- Purpose: bond a reactor's laminated upper yoke to its earthed steel frame. It carries no working current. A fault can reach 10 kA until a fuse cuts it.
- Datum: the yoke's top rear edge. The yoke's top is flat and 75 mm deep.
- The frame plate's rear face is 3 mm behind the yoke's rear face. The plate ends 5 mm below the yoke's top.
- A clamping bolt passes through plate and yoke 30 mm below the yoke's top, in an insulating tube of 12.5 mm diameter. A 30 mm insulating washer presses from behind.
- The joint to the yoke must be permanent, and the joint to the plate is made by that bolt.
- Up to 180 °C in a dry cabinet, 600 a year.

One angle of 1 mm sheet does the job: a leg on the yoke for welding, and a leg down the plate for the bolt.

I use 304 stainless because it welds to the yoke and needs no coat, which would insulate the clamped face. It is laser cut, bent once at 1 mm inside radius and tumbled to take off the burrs.

The strap is 30 mm wide, as wide as the washer that clamps it. The top leg is 30 mm long, of which 26 mm lies on the yoke after the 3 mm step and the strap's own thickness. The 13 mm hole is 31 mm below the outer corner, which puts it on the bolt's axis and leaves 8.5 mm of metal at each side and at the end.

In a 10 kA fault, 30 mm² of stainless heats by about 200 K in 10 ms, so the strap depends on a fast fuse.

The model, in CadQuery:

```python
"""Earth strap, drawn upside down: the leg on the yoke lies at the bottom and the plate's leg rises from it.

The origin is on the outer corner, in place 1 mm above and 4 mm behind the yoke's top rear edge.
"""

import cadquery as cq

LIMB = 60  # width of a limb and height of a yoke
BOLT_HOLE = 13  # takes the insulating tube
STRAP_W, STRAP_T = 30, 1  # the upper yoke's earth strap
STRAP_L = 30  # its leg on the yoke
STRAP_HOLE = LIMB / 2 + STRAP_T  # from its outer corner
STRAP_H = STRAP_HOLE + STRAP_W / 2


def angle(length, height, flange, thickness, bend):
    """Bent sheet with its back on y = 0 and its flange toward -y."""
    outer = bend + thickness
    return (
        cq.Workplane("YZ")
        .moveTo(-flange, 0)
        .lineTo(-outer, 0)
        .tangentArcPoint((0, outer), relative=False)
        .lineTo(0, height)
        .lineTo(-thickness, height)
        .lineTo(-thickness, outer)
        .tangentArcPoint((-outer, thickness), relative=False)
        .lineTo(-flange, thickness)
        .close()
        .extrude(length / 2, both=True)
    )


strap = (
    angle(STRAP_W, STRAP_H, STRAP_L, STRAP_T, STRAP_T)
    .copyWorkplane(cq.Workplane("XZ", origin=(0, -STRAP_T, 0)))
    .pushPoints([(0, STRAP_HOLE)])
    .hole(BOLT_HOLE)
)

result = strap
```
